This gear turns the rotor shaft of a small drone and passes the rotor's lift into the bearing above it.

Datum: the upper face of the shaft's head, heights upward.

- Shaft: 1.96 mm diameter, knurled where the gear sits, with a head 3.2 mm across below the datum. The gear must turn with it.
- Bearing bush: its lower face is at 4.2. Total end play wanted: 0.25 mm, half of it at mid position.
- Pinion: 9 teeth, module 0.3, 20 degrees, profile shift +0.35, tip radius 1.72, root radius 1.08. Its axis is 10.8 mm away; its teeth span heights 1.1 to 4.4.
- Ratio 7:1.
- Housing: radius 10.1 mm, stepping in to 9.6 below height 0.95; ceiling at 4.5.
- Load: 6.8 mN m at up to 6,000 rpm, and 0.6 N of lift.
- Dry running. Every gram costs flight time.
- 400,000 a year, four in each drone.

Seven times the pinion's 9 teeth gives 63. With a profile shift of -0.35 they mesh at 10.8 mm, and a tip radius of 9.62 mm leaves 0.1 mm to the pinion's roots.

The tooth force is 6.8/9.45 = 0.7 N, so moulded acetal is strong enough, and it runs dry. A 2.4 mm face, from height 1.5 to 3.9, stays within the pinion's teeth over the whole end play and above the housing's step.

To save mass, the disc behind the rim is a 1 mm web with six 3 mm holes. The rim keeps about 1.2 mm under the teeth.

The hub, 4.6 mm across, is longer than the teeth. It stands on the shaft's head and ends at 4.075, which leaves 0.125 mm to the bush at mid position, so the lift passes straight through it. Its 1.93 mm bore is a press fit on the shaft's knurl, with a 0.3 mm lead-in at the head's end.

The part in build123d (millimetres):

```python
"""Main gear. The datum, the upper face of the shaft's head, lies at z = 24.9 (GEAR_HUB_Z)."""

import math
from build123d import *

THIN = 1.0  # web
DRAFT = 1.0
MODULE = 0.3
GEAR_TEETH = 63
SHIFT = 0.35
BACKLASH = 0.08
GEAR_TIP = 9.62
POD_TOP = 45.2
DECK_Z = 29.4
BUSH_L = 3
BUSH_PROUD = 0.3
BUSH_Z = (DECK_Z - BUSH_PROUD, POD_TOP + BUSH_PROUD - BUSH_L)
END_PLAY = 0.25
KNURL_PRESS = 0.03
GEAR_Z, GEAR_FACE, GEAR_HUB_Z, GEAR_HUB_D = 26.4, 2.4, 24.9, 4.6
SHAFT_D = 1.96
FRONT = Plane.XZ  # x and z; offsets run toward -y


def lean(height, draft=DRAFT):
    return abs(height) * math.tan(math.radians(draft))


def outline(points, level, plane=Plane.XY):
    flat, ends = [Vector(*p[:2], level) for p in points], []
    for k, p in enumerate(flat):
        a, b = (flat[k - 1] - p).normalized(), (flat[(k + 1) % len(flat)] - p).normalized()
        r, half = points[k][2] if len(points[k]) > 2 else 0, math.acos(a.dot(b)) / 2
        ends.append((p + a * (r / math.tan(half)), r and p + (a + b).normalized() * (r / math.sin(half) - r), p + b * (r / math.tan(half))))
    edges = []
    for (start, middle, end), following in zip(ends, ends[1:] + ends[:1]):
        if isinstance(middle, Vector):
            edges.append(Edge.make_three_point_arc(*map(plane.from_local_coords, (start, middle, end))))
        edges.append(Edge.make_line(*map(plane.from_local_coords, (end, following[0]))))
    return Wire(edges)


def peg(at, start, end, d, draft=DRAFT, plane=Plane.XY):
    """A round boss or core pin, d across at start."""
    base = Plane(plane.from_local_coords((*at, start)), x_dir=plane.x_dir, z_dir=plane.z_dir * math.copysign(1, end - start))
    if not draft:
        return Solid.make_cylinder(d / 2, abs(end - start), base)
    return Solid.make_cone(d / 2, d / 2 - lean(end - start, draft), abs(end - start), base)


def turned(profile, at=(0, 0)):
    """A profile (radius, z), turned about an upright axis."""
    return Pos(*at) * Solid.revolve(Face(outline(profile, 0, FRONT)), 360, Axis.Z)


def toothed(teeth, shift, tip):
    """An involute outline, 20 degrees, with a tooth on +x."""
    pitch, angle = MODULE * teeth / 2, math.radians(20)
    base, root = pitch * math.cos(angle), pitch - MODULE * (1.25 - shift)
    involute = lambda r: math.tan(a := math.acos(min(base / r, 1))) - a
    half = lambda r: (MODULE * (math.pi / 2 + 2 * shift * math.tan(angle)) - BACKLASH / 2) / (2 * pitch) + involute(pitch) - involute(r)
    low, edges = max(base, root), []
    for k in range(teeth):
        spot = lambda r, s, n=k: Vector(r, 0).rotate(Axis.Z, math.degrees(2 * math.pi * n / teeth + s * half(r)))
        flank = [low + (tip - low) * (i / 4) ** 1.5 for i in range(5)]
        edges += [Edge.make_spline([spot(r, s) for r in flank]) for s in (-1, 1)]
        edges += [Edge.make_line(spot(tip, -1), spot(tip, 1)), Edge.make_line(spot(root, 1), spot(root, -1, k + 1))]
        edges += [Edge.make_line(spot(root, s), spot(low, s)) for s in (-1, 1) if low > root]
    return Face(Wire(edges))


top = BUSH_Z[0] - END_PLAY / 2
with BuildPart() as gear:
    extrude(Pos(0, 0, GEAR_Z) * toothed(GEAR_TEETH, -SHIFT, GEAR_TIP), amount=GEAR_FACE, dir=(0, 0, 1))
    add(peg((0, 0), GEAR_Z, GEAR_Z + GEAR_FACE - THIN, 15.6, 0), mode=Mode.SUBTRACT)
    add(peg((0, 0), top, GEAR_HUB_Z, GEAR_HUB_D))
    with PolarLocations(5.1, 6):
        Hole(1.5)
    r = (SHAFT_D - KNURL_PRESS) / 2
    add(turned([(0, GEAR_HUB_Z), (r + 0.3, GEAR_HUB_Z), (r, GEAR_HUB_Z + 0.3), (r, top), (0, top)]), mode=Mode.SUBTRACT)

result = gear.part
```
